Job: carry a 160 g action camera on the roof of a quadcopter and let the user tilt it by hand.

The camera has two fingers, 3 mm thick with a 3.2 mm gap, rounded at 7.5 mm about an M5 bore. Its thumb screw comes with it, from the right, and the user should not have to hold a nut.

Datum: aircraft centre line, top face of the roof plate; y forward from the centre of the flight controller stack. The mount sits on this 2 mm plate. M3 x 10 button screws at (±14, 60) and (±14, 77.7) go down through mount and plate into threads 5.8 mm deep. The battery pad begins behind y = 36.

At full throttle the camera presses with 12.8 N. Sun and rain are normal. Plan for 2,000 a year.

Two fingers want three prongs. The gaps are 3.1 mm, and the thumb screw closes them on the camera. That bends the outer prongs inward at their roots, which settles how the part is made: printed solid in PETG, lying on its front, so that the layers run along the prongs and not across them. Only the two front points of the base reach the bed, so the print needs support: 4 mm high under the middle of the base and about 8 mm under the prongs.

The bore is 5.2 mm, 8 mm above the floor of the gaps, so the 7.5 mm fingers turn freely. The middle prong is 3.1 mm thick and the outer ones nearly 5 mm, since they carry the clamp.

The left prong has a hexagonal pocket for a thin M5 nut. It is 7.8 mm across for an 8 mm nut, pressed in warm, so the nut stays when the screw is out. A 1.65 mm floor remains under it.

The base is 3.2 mm thick. With the roof plate that leaves 4.8 mm of each screw in its thread, short of the bottom. The screw holes are 3.4 mm.

CAD program (build123d, mm):

```python
"""Action camera mount."""

from build123d import *

PLATE_CHAMFER = 0.4
PRINTED_M3_CLEAR = 3.4
THROUGH = 100
CAGE_X = 14
CAGE_TOP_YS = (60, 77.7)
MOUNT_FRONT = [(7, 80), (10.3, 84), (17.4, 80.7), (18.8, 67.2), (16.7, 65.6)]
MOUNT_T = 3.2
MOUNT_REAR = [(17.1, 56.3), (10.8, 53.8), (8, 56)]
MOUNT_AXIS = (69.3, 13.4)
TOWER_PROFILE = [(56.9, 2.5), (78.3, 2.5), (76, 7.5), (75.8, 16.4, 2), (71.3, 18.8, 3), (66, 18.6, 3)]
TOWER_HALF = 9.6
TOWER_FRONT = [(9.4, 20), (TOWER_HALF, 6.9), (10.5, 4.4), (10.5, 0)]
PRONG_T, PRONG_GAP, PRONG_FLOOR = 3.1, 3.1, [(57, 10.5), (66, 5.4), (80, 5.4), (80, 20), (57, 20)]  # the thumb screw closes the gaps on the camera's 3 mm fingers
THUMB_SCREW_HOLE = 5.2
M5_NUT_AF = 8
NUT_POCKET_DEPTH, NUT_SQUEEZE = 3.3, 0.2  # the nut is pressed in warm, and the pocket grips it while the thumb screw is out


def both(half):
    """A whole outline from its right half."""
    return [*half, *[(-p[0], *p[1:]) for p in reversed(half) if p[0]]]


def pair(x, y):
    return [(x, y), (-x, y)]


def outline(points, outside=0, inside=0, on=Plane.XY):
    """A polygon with rounded outside and inside corners; a third number is that corner's own radius."""
    flat = [Vector(*p[:2]) for p in points]
    ring = list(zip(flat[-1:] + flat[:-1], flat, flat[1:] + flat[:1]))
    hand = sum(a.cross(b).Z for a, b, _ in ring)
    radii = [p[2] if len(p) > 2 else outside if (b - a).cross(c - b).Z * hand > 0 else inside for p, (a, b, c) in zip(points, ring)]
    with BuildSketch() as shape:
        Polygon(*(flat if hand > 0 else flat[::-1]), align=None)
        for radius in sorted(set(radii) - {0}):
            fillet([shape.vertices().sort_by_distance(p)[0] for p, r in zip(flat, radii) if r == radius], radius)
    return on * shape.sketch


def across(x):
    """The side view at x: y to the right, z up."""
    return Plane.YZ.offset(x)


def drill(places, diameter):
    with BuildSketch() as holes:
        with Locations(*places):
            Circle(diameter / 2)
    return holes.sketch


def mount_screws():
    return [p for y in CAGE_TOP_YS for p in pair(CAGE_X, y)]


def nut_pocket():
    with BuildSketch(across(-TOWER_HALF)) as shape:
        with Locations(MOUNT_AXIS):
            RegularPolygon((M5_NUT_AF - NUT_SQUEEZE) / 2, 6, major_radius=False)
    return shape.sketch


# Printed in PETG on its front, on support, with the layers along the prongs
with BuildPart() as part:
    extrude(outline(TOWER_PROFILE, on=across(0)), THROUGH, both=True)
    extrude(outline(both(TOWER_FRONT), on=Plane.XZ), THROUGH, both=True, mode=Mode.INTERSECT)
    for side in (1, -1):
        extrude(outline(PRONG_FLOOR, on=across(side * PRONG_T / 2)), side * PRONG_GAP, mode=Mode.SUBTRACT)
    with BuildPart(mode=Mode.ADD) as base:
        extrude(outline(both([*MOUNT_FRONT, *MOUNT_REAR])), MOUNT_T)
        chamfer(base.faces().sort_by(Axis.Z)[-1].edges(), PLATE_CHAMFER)
    extrude(drill(mount_screws(), PRINTED_M3_CLEAR), MOUNT_T, mode=Mode.SUBTRACT)
    extrude(across(0) * drill([MOUNT_AXIS], THUMB_SCREW_HOLE), THROUGH, both=True, mode=Mode.SUBTRACT)
    extrude(nut_pocket(), NUT_POCKET_DEPTH, both=True, mode=Mode.SUBTRACT)

result = part.part
```
